A mower's tail wheel swivels on this upright piece, which also reports when the mower is lifted. Heights from the underside of the lower bush:

- Two plain bushes, bore 10.02 mm, at 0 to 10 and 32 to 42 mm.
- The wheel's fork, of glass-filled nylon, has a 9.9 mm bore from 0 down to −18.5 mm. Its top face rests against the lower bush. Fork and stem must never part.
- When lifted, stem and fork drop 8 mm by their own weight, and are then held.
- The top carries a magnet, 8 mm across and 3 mm high, with its upper face at +61 mm when the mower stands.
- A cover leaves 18.4 mm across up to +52 mm, then 11.6 mm up to +61.8 mm.
- Load at the lawn, 87 mm below the datum: 88 N upward, 15 mm off the axis, with 53 N sideways.
- Wet soil; 30,000 a year.

Bending decides the diameter. At the lower bush the side load gives 53 × 87 = 4,600 N mm and the offset 88 × 15 = 1,320 N mm, together about 4,800. On a 9.76 mm section that is 53 MPa, far below the yield of stainless 304, which also stands the wet soil.

The shape is round throughout, so it is turned from 10 mm bar on an automatic lathe, grooves and hollow included, and the knurl is rolled. Little metal is wasted, as the bar is hardly thicker than the stem. Cold heading would save little, and square grooves 0.88 and 1 mm deep and a wall of 0.83 mm round the magnet are hard to form in stainless 304.

The lower end is 10 mm and knurled over 15 mm, and is pressed into the fork's 9.9 mm bore. The knurl bites into the nylon and keeps the fork from turning on the stem, but cannot alone hold the two together for good. Above it the stem is 9.76 mm, 0.26 mm free in the bushes, so it drops by its own weight.

A groove, 8 mm in diameter, starts at +50 mm. Its clip stands 8 mm above the upper bush, and so both allows and ends the drop. The top is hollowed to 8.1 mm, 3 mm deep, so the magnet lies flush.

With the press alone, fork and stem could part. It is 10 − 9.9 = 0.1 mm. Nylon that swells by 0.5% in wet soil takes 0.05 mm of it, a moulded bore 0.05 mm too wide takes the rest, and nylon also creeps. So the lower end reaches 3.5 mm below the bore, to −22 mm, and has a second groove, 8 mm in diameter and 1.05 mm wide, from −19.7 mm up. A clip of the upper one's size, in stainless steel as wet soil reaches it, is pushed on there once the stem is pressed in. It sits under the fork's bore, and holds the fork whatever the press does.

The model, in build123d:

```python
"""Caster stem. Knurled where it is pressed into the fork; its top holds the lift sensor's magnet.

Heights here are from the lawn: the underside of the lower bush, the brief's datum, is at z = 87.
"""

import math
from build123d import *

MAGNET_D, MAGNET_H = 8, 3
CASTER_DROP = 8
FORK_TOP = 87
SWIVEL_D = 10
SWIVEL_Z0 = 65
SWIVEL_Z1 = 148
TOWER_TOP = 128
BUSH_FLANGE = 1
SWIVEL_CLIP_Z = TOWER_TOP + BUSH_FLANGE + CASTER_DROP


def oblong(x0, x1, y0, y1, r=0):
    return [(x0, y0, r), (x1, y0, r), (x1, y1, r), (x0, y1, r)]


def outline(corners, z=0.0, inset=0.0):
    """A closed outline with rounded corners at height z, set in by inset."""
    points = [Vector(x, y, z) for x, y, _ in corners]
    hand = math.copysign(1, sum(a.cross(b).Z for a, b in zip(points, points[1:] + points[:1])))
    ends, edges = [], []
    for k, point in enumerate(points):
        before, after = (point - points[k - 1]).normalized(), (points[(k + 1) % len(points)] - point).normalized()
        bend = math.atan2(before.cross(after).Z, before.dot(after))
        point += Vector(0, 0, hand).cross(before + after) * (inset / (1 + before.dot(after)))
        radius = corners[k][2] and max(corners[k][2] - inset * math.copysign(1, bend * hand), 0.6)
        reach = radius * math.tan(abs(bend) / 2)
        ends.append((point - before * reach, before, point + after * reach, radius))
    for k, (start, way, end, radius) in enumerate(ends):
        edges.append(Edge.make_line(ends[k - 1][2], start))
        if radius:
            edges.append(Edge.make_tangent_arc(start, way, end))
    return Wire(edges)


def turned(profile):
    """A profile (r, z) or (r, z, corner radius) revolved about z."""
    return Solid.revolve(Plane.XZ * Face(outline([(*p, 0)[:3] for p in profile])), 360, Axis.Z)


STEM_GROOVE = (8, SWIVEL_CLIP_Z, 1.05)
FORK_GROOVE = (8, FORK_TOP - 19.7, 1.05)  # its clip sits under the fork's bore, and holds the fork if the press lets go
STEM_RUN_R = SWIVEL_D / 2 - 0.12
STEM_PROFILE = [(0, SWIVEL_Z0), (SWIVEL_D / 2 - 0.5, SWIVEL_Z0), (SWIVEL_D / 2, SWIVEL_Z0 + 0.5), (SWIVEL_D / 2, FORK_TOP - 1.2), (STEM_RUN_R, FORK_TOP - 1), (STEM_RUN_R, SWIVEL_Z1 - 0.4), (STEM_RUN_R - 0.4, SWIVEL_Z1),
                (MAGNET_D / 2 + 0.05, SWIVEL_Z1), (MAGNET_D / 2 + 0.05, SWIVEL_Z1 - MAGNET_H), (0, SWIVEL_Z1 - MAGNET_H)]
profile = STEM_PROFILE
grooves = (STEM_GROOVE, FORK_GROOVE)

with BuildPart() as pin:
    add(turned(profile))
    for d, z, width in grooves:
        add(turned(oblong(d / 2, d, z, z + width)), mode=Mode.SUBTRACT)

result = pin.part
```
